A spray gun's bracket would strike the robot's wrist if it sat directly on the tool flange. We need something to hold it off.

The flange is ISO 9409-1-40-4-M6: 25 mm pilot bore, four M6 threads on 40 mm at 45°, and a 6 mm pin hole 20 mm from the axis. Its face lies 105 mm from the wrist's bend axis. The bracket has the same hole pattern in a plate 10 mm thick, with a 6 mm pin hole, and reaches 56.5 mm from the tool axis. It must clear the wrist casting, which extends 52 mm above and below the bend axis, when the wrist is bent 140° from straight, at any twist.

Gun, rod, bracket and hoses weigh under 1.5 kg and turn at up to 600°/s. The gun must return to the same angle after removal. 300 a year.

The height follows from the bent wrist. At 140° the tool axis leans 40° from the casting, and a spacer of height h holds the bracket's corner (105 + h) × sin 40° − 56.5 × cos 40° above the bend axis. With h = 46 mm that is 53.8 mm, 1.8 mm clear of the casting, which is little for a rough surface. At 40 mm it would strike.

The load is light, so a plain 54 mm cylinder of 6061-T6 with an 18 mm bore is enough, turned from bar. Four 6.6 mm holes run right through, and long M6 screws clamp bracket, adapter and flange together.

Each end has a reamed hole for a pressed 6 mm dowel. At the flange, dowel and spigot together fix the gun's angle. The spigot is 24.9 mm in the 25 mm pilot bore. That little play lets the dowel find its hole.

With only a dowel at its end, the bracket could turn about it until the screws stop it: 0.3 mm of play at 37 mm, or about 0.5° either way. The gun would not return to the same angle. This end therefore has a spigot too, 24.9 mm across and 4 mm high above the 46 mm. The bracket can't seat without a 25 mm bore through its plate, on the tool axis, which its designer is asked to add. That leaves 0.05 mm at 20 mm, about 0.15° either way, as at the flange. The long screws free both joints at once, so together the gun could still be about 0.3° out either way. It must therefore be turned the same way each time, until dowels and spigots bear, and held there while the screws are tightened.

The part in CadQuery (millimetres):

```python
"""Gun adapter."""

import cadquery as cq

CLEARANCE = 6.6  # M6, ISO 273, medium
EDGE = 0.5
ADAPTER_HEIGHT = 46
PILOT_END = ADAPTER_HEIGHT + 4  # this pilot goes into a 25 mm bore in the bracket

bottom = cq.Workplane("XY")
top = cq.Workplane("XY", origin=(0, 0, ADAPTER_HEIGHT))
pilot_start = cq.Workplane("XY", origin=(0, 0, -4))

# ISO 9409-1-40-4-M6; each pilot's play lets the dowel find its hole
pilots = pilot_start.circle(24.9 / 2).extrude(PILOT_END + 4)
part = (
    bottom.circle(54 / 2)
    .extrude(ADAPTER_HEIGHT)
    .edges("%CIRCLE")
    .chamfer(EDGE)
    .union(pilots)
    .copyWorkplane(pilot_start)
    .circle(18 / 2)
    .cutBlind(PILOT_END + 4)
    .faces("<Z or >Z")
    .edges()
    .chamfer(EDGE)
)

# screws
part = part.copyWorkplane(bottom).polarArray(40 / 2, 45, 360, 4).circle(CLEARANCE / 2).cutBlind(ADAPTER_HEIGHT)

# flange pin
part = part.copyWorkplane(bottom).moveTo(20, 0).circle(5.97 / 2).cutBlind(10)

# bracket pin
part = part.copyWorkplane(top).moveTo(20, 0).circle(5.97 / 2).cutBlind(-10)

result = part
```
